A stuffer gun's barrel cap has to be clamped to the front of its frame, and the push rod must run through the middle of the clamp. From the front, the stack is a 4 mm washer with a 13.5 mm hole, the cap's 3.8 mm floor with a 12.4 mm hole, the frame's 4 mm nose with a 12.2 mm hole, and a captive M12 × 1.5 thin nut, 6 mm thick. The rod is 8 mm h9 stainless steel and slides dry, pressing sideways with up to 470 N. It runs on into the barrel, where its piston pushes sausage meat. The clamp also carries 1,000 N of pull along the axis. Behind the nut, a spring with a 12.6 mm bore surrounds the axis, and moving plates come within 12 mm of the nut. 50,000 a year are needed.

This screw is a fastener and a bearing at once, and the bearing decides the material: stainless would gall on the dry stainless rod, so I use brass. It is turned from 18 mm hexagon bar, which leaves the head's flats as drawn. The head is 4 mm thick.

The usual C360 is wrong for food, though: it holds about 3% lead, and the dry rod would carry what it rubs off into the barrel, where the next filling of meat could pick it up. So the bar is C69300, a lead-free silicon brass with under 0.1% lead. It costs more than C360 and turns a little slower.

The bore is 8.2 mm, a sliding fit on the rod, and runs the full 25 mm for bearing length. Under the M12 × 1.5 thread about 1 mm of wall remains, an area of 28 mm², so 1,000 N pulls it with about 35 MPa.

The stack adds up to 17.8 mm. I make the shank 21 mm long, so 3.2 mm stands out behind the nut. That fills the nut's thread and centres the spring, and it stays clear of the moving plates. A 1 mm chamfer leads the end into the nut.

The part in CadQuery (millimetres):

```python
"""Hollow screw, turned from lead-free brass C69300."""

import math

import cadquery as cq

CHAMFER = 0.5
SCREW_D = 12
SCREW_L = 21
SCREW_BORE = 8.2
HEX_AF = 18
HEAD_T = 4


def hexagon(across_flats, height):
    return (
        cq.Workplane("XY")
        .polygon(6, across_flats / math.cos(math.pi / 6))
        .extrude(height)
    )


screw = (
    hexagon(HEX_AF, HEAD_T)
    .union(cq.Workplane("XY").circle(SCREW_D / 2).extrude(-SCREW_L))
    .faces("<Z")
    .edges()
    .chamfer(2 * CHAMFER)
    .faces(">Z")
    .workplane()
    .hole(SCREW_BORE)
)

result = screw
```
